A hard shin shield hangs on two pegs at the knee and would swing on them. Its lower end needs a hold on the shin's aluminium collar that comes off by hand, from the front, without tools. We make 1,000 a year.

Datum: the collar's axis, and the shoulder from which it hangs. The collar is 42 mm across. A clamp lug, 16 mm wide, stands out in front to 31 mm from the axis, with 6.2 mm corners beside it. A root radius takes the first 3 mm below the shoulder, and from 12.5 mm down the clamp's screw heads are in the way. In front, the shield's curved inner face passes about 40 mm from the axis. At the sides a soft sleeve leaves 30 mm from the axis. The shield is ASA and can be bonded. Loads are knocks and the pull of a hand.

Only the band from 3 to 12.5 mm below the shoulder is free, so the clip is 9 mm high and starts at 3 mm.

Two arms, 3 mm thick, wrap the collar with 0.05 mm of play. Behind the axis their mouth is 38 mm wide, so each arm must spread 2 mm to pass the 42 mm collar. Over some 35 mm of arm that strains it by 1.5 × 3 × 2 / 35² = 0.7 %, which ABS takes again and again. The ends flare out and centre the clip when the shield is pushed on.

In front, the clip also embraces the lug, which keeps it from turning on the collar. Its front face follows the inside of the shield, with a thin gap for glue; ABS bonds well to ASA. A slot behind that face keeps the wall from getting thick, so it doesn't sink. Apart from that front face, the shape is one outline with 0.6° of draft, which a plain two-plate mould can form.

The model, in FreeCAD:

```python
"""Shield clip. Bonded into the shield, it snaps round the frame's collar and keeps the shield from swinging on its pegs.
The origin is the knee's centre: z runs up the collar's axis, with the collar's shoulder at z = -226, and x points to the front."""

import math
import FreeCAD as App
import Part
from FreeCAD import Vector

KNEE_Z = 510  # the knee's centre, by which the leg is aligned: above the floor, at x = 0
SHIN_LEAN = 3  # the shin's axis runs through the knee's centre and leans forward
SHIN = [(40, -70, 26, -30, 30, 2.2), (90, -69, 26, -30, 30, 2.2), (158, -64, 24, -30, 30, 2.2), (220, -60, 25, -31, 31, 2.1), (250, -58, 26, -32, 32, 2.1), (285, -56, 29, -35, 35, 2.1),
        (310, -58, 32, -39, 39, 2.1), (340, -67, 36, -44, 44, 2.1), (375, -70, 42, -47, 47, 2.1), (410, -67, 47, -46, 46, 2.1), (445, -62, 50, -41, 41, 2.1), (475, -56, 49, -38, 38, 2.2),
        (505, -54, 47, -38, 38, 2.3), (530, -54, 41, -37, 37, 2.3)]
SHIELD_GAP = 0.3
COLLAR_R = 21
CLAMP_X = 31
CLAMP_HALF = 8
CLAMP_ROOT = 6.2
CLIP_Z, CLIP_T, CLIP_MOUTH = (-238, -229), 3, 19  # the shield's lower fastening


def smooth(rows, t):
    """The rest of the row at t, on curves that pass through the given rows and never overshoot them."""
    k = min(max(sum(row[0] <= t for row in rows) - 1, 0), len(rows) - 2)
    step = rows[k + 1][0] - rows[k][0]
    s, values = (t - rows[k][0]) / step, []
    for c in range(1, len(rows[0])):
        before, rate, after = ((rows[i + 1][c] - rows[i][c]) / (rows[i + 1][0] - rows[i][0]) for i in (max(k - 1, 0), k, min(k + 1, len(rows) - 2)))
        p, q = (2 * rate * other / (rate + other) if rate * other > 0 else 0 for other in (before, after))
        values.append(rows[k][c] + (rows[k + 1][c] - rows[k][c]) * s * s * (3 - 2 * s) + step * s * (1 - s) * (p * (1 - s) - q * s))
    return values


def skin(rows, angle, z, out=0):
    """The point of a lofted skin at that angle and height, moved out by a wall's thickness."""
    c, s = math.cos(math.radians(angle)), math.sin(math.radians(angle))

    def at(height):
        x0, x1, y0, y1, n = smooth(rows, height)
        r = (abs(2 * c / (x1 - x0)) ** n + abs(2 * s / (y1 - y0)) ** n) ** (-1 / n)
        return (x0 + x1) / 2 + r * c, (y0 + y1) / 2 + r * s

    (x, y), below, above = at(z), at(z - 2), at(z + 2)
    out *= math.hypot(1, ((above[0] - below[0]) * c + (above[1] - below[1]) * s) / 4)
    return Vector(x + out * c, y + out * s, z)


def curve(points):
    spline = Part.BSplineCurve()
    spline.interpolate(points)
    return spline.toShape()


def mirrored(points):
    return [Vector(p.x, -p.y, p.z) for p in reversed(points)]


def wire(runs):
    """A wire of lines through two points and arcs through three."""
    return Part.Wire([(Part.Arc(*run) if len(run) == 3 else Part.LineSegment(*run)).toShape() for run in runs])


SHIN_AXIS = App.Placement(Vector(0, 0, KNEE_Z), App.Rotation(Vector(0, 1, 0), SHIN_LEAN))


def shield_front(z, out):
    """The space before the shield's inner face, which meets in the middle seam."""
    left = [skin(SHIN, a, z, out) for a in range(25)]
    right = mirrored(left)
    corners = [left[-1], Vector(50, left[-1].y, z), Vector(50, right[0].y, z), right[0]]
    lines = [Part.LineSegment(a, b).toShape() for a, b in zip(corners, corners[1:])]
    return Part.Wire([curve(left), *lines, curve(right)])


def root(r, half, blend):
    """The arc that blends the round collar into the side of its clamp."""
    centre = Vector(math.sqrt((r + blend) ** 2 - (half + blend) ** 2), half + blend, 0)
    inward, down = centre * (-1 / (r + blend)), Vector(0, -1, 0)
    middle = (inward + down).normalize()
    return [centre + d * blend for d in (inward, middle, down)]


def arc(start, end, r):
    """An arc round the collar's axis."""
    return [start, (start + end).normalize() * r, end]


def clip_section(z, inset):
    """The clip's outline, with all its walls moved into the material by the inset."""
    gap = 0.05 + inset
    outer_r, outer_half = COLLAR_R + CLIP_T - inset, CLAMP_HALF + CLIP_T - inset
    inner_r, inner_half = COLLAR_R + gap, CLAMP_HALF + gap
    outer = root(outer_r, outer_half, 3.2 + inset)
    inner = root(inner_r, inner_half, CLAMP_ROOT - gap)

    # the mouth, which opens toward the back
    dx, dy = -16 + 10.5, 23 - CLIP_MOUTH
    length = math.hypot(dx, dy)
    y = CLIP_MOUTH + inset
    bend = Vector(-10.5 + inset * (length + dx) / dy, y, 0)
    along = Vector(dx / length, dy / length, 0)
    reach = bend.dot(along)
    tip = bend + along * (math.sqrt(reach ** 2 - bend.dot(bend) + outer_r ** 2) - reach)
    heel = Vector(-math.sqrt(inner_r ** 2 - y ** 2), y, 0)

    corner = [Vector(CLAMP_X + gap * math.sin(a), CLAMP_HALF + gap * math.cos(a), 0) for a in (0, math.pi / 4, math.pi / 2)]
    half = [
        [Vector(50 - inset, outer_half, 0), outer[2]],
        outer[::-1],
        arc(outer[0], tip, outer_r),
        [tip, bend],
        [bend, heel],
        arc(heel, inner[0], inner_r),
        inner,
        [inner[2], corner[0]],
        corner,
    ]
    other = [mirrored(run) for run in reversed(half)]
    runs = [*half, [half[-1][-1], other[0][0]], *other, [other[-1][-1], half[0][0]]]
    return wire([[p + Vector(0, 0, z) for p in run] for run in runs])


def slot_section(z, inset):
    x, y, r = CLAMP_X + 3.8, CLAMP_HALF - 1 - 1.5, 1.5 + inset
    return wire([
        [Vector(x + r, -y, z), Vector(x + r, y, z)],
        [Vector(x + r, y, z), Vector(x, y + r, z), Vector(x - r, y, z)],
        [Vector(x - r, y, z), Vector(x - r, -y, z)],
        [Vector(x - r, -y, z), Vector(x, -y - r, z), Vector(x + r, -y, z)],
    ])


taper = (CLIP_Z[1] - CLIP_Z[0]) * math.tan(math.radians(0.6))
clip = Part.makeLoft([clip_section(CLIP_Z[1], 0), clip_section(CLIP_Z[0], taper)], True, True)
slot = Part.makeLoft([slot_section(CLIP_Z[1], 0), slot_section(CLIP_Z[0], taper)], True, True)
front = Part.makeLoft([shield_front(z, SHIELD_GAP - 0.08) for z in (260, 270, 280, 290)], True, False)
front = front.transformed(SHIN_AXIS.inverse().toMatrix())

result = clip.cut(slot).cut(front)
Part.show(result)
```
